- Anchors a hollow plastic carrying handle to the top deck of a drone.
- Datum: underside of the deck, at the handle's middle; heights upward.
- Two M5 × 12 screws come up through the deck, 36 mm apart along the handle. Their tips reach 12 mm.
- The handle's floor lies on the deck; its upper face is at 5.4 mm.
- Room inside the handle: 71 mm long, 25 mm wide, up to 13.8 mm high.
- The handle is closed before it goes onto the deck, so nobody can hold a loose nut during assembly.
- Two people lift 60 kg by two handles. With a jerk of 2 g that makes 590 N a handle.
- Yearly need: 10,000.

The screws need threads that cannot turn inside a closed handle, and the plastic floor needs its load spread. One flat bar with two M5 threads does both.

It is 70 mm long, with 0.5 mm of play at each end of its room, so it cannot turn. Across the handle, the side walls are still plain and leave it 3 mm of play each way, so the threads can slide off the holes where no hand reaches them. Before the parts are made, the handle's designer is therefore asked for two ribs 2.5 mm high on each side wall, one near each end of the bar. They leave 20 mm between them for the bar, which cuts that play to 0.5 mm. The section is stock 19.05 × 6.35 mm flat, which needs no milling.

The bar lies from about 5.4 to 11.8 mm, so a 12 mm screw fills the whole 6.35 mm of thread. Each screw carries 295 N. Over roughly 75 mm² of thread that is 4 MPa, so aluminium 6061-T6 is ample and steel would only add weight.

Sawing and tapping in a jig finish the piece. It stays bare, as it lies inside the handle.

CAD program (CadQuery, mm):

```python
"""Nut bar. Origin in its middle, 8.6 mm above the deck's underside; y runs along the handle, z up."""

import cadquery as cq

SIDES = (1, -1)
HANDLE_SCREW_Y = 18
NUT_BAR = (19.05, 70, 6.35)

result = (
    cq.Workplane("XY")
    .box(*NUT_BAR)
    .faces(">Z")
    .workplane(origin=(0, 0, 0))
    .pushPoints([(0, s * HANDLE_SCREW_Y) for s in SIDES])
    .hole(5)
)
```
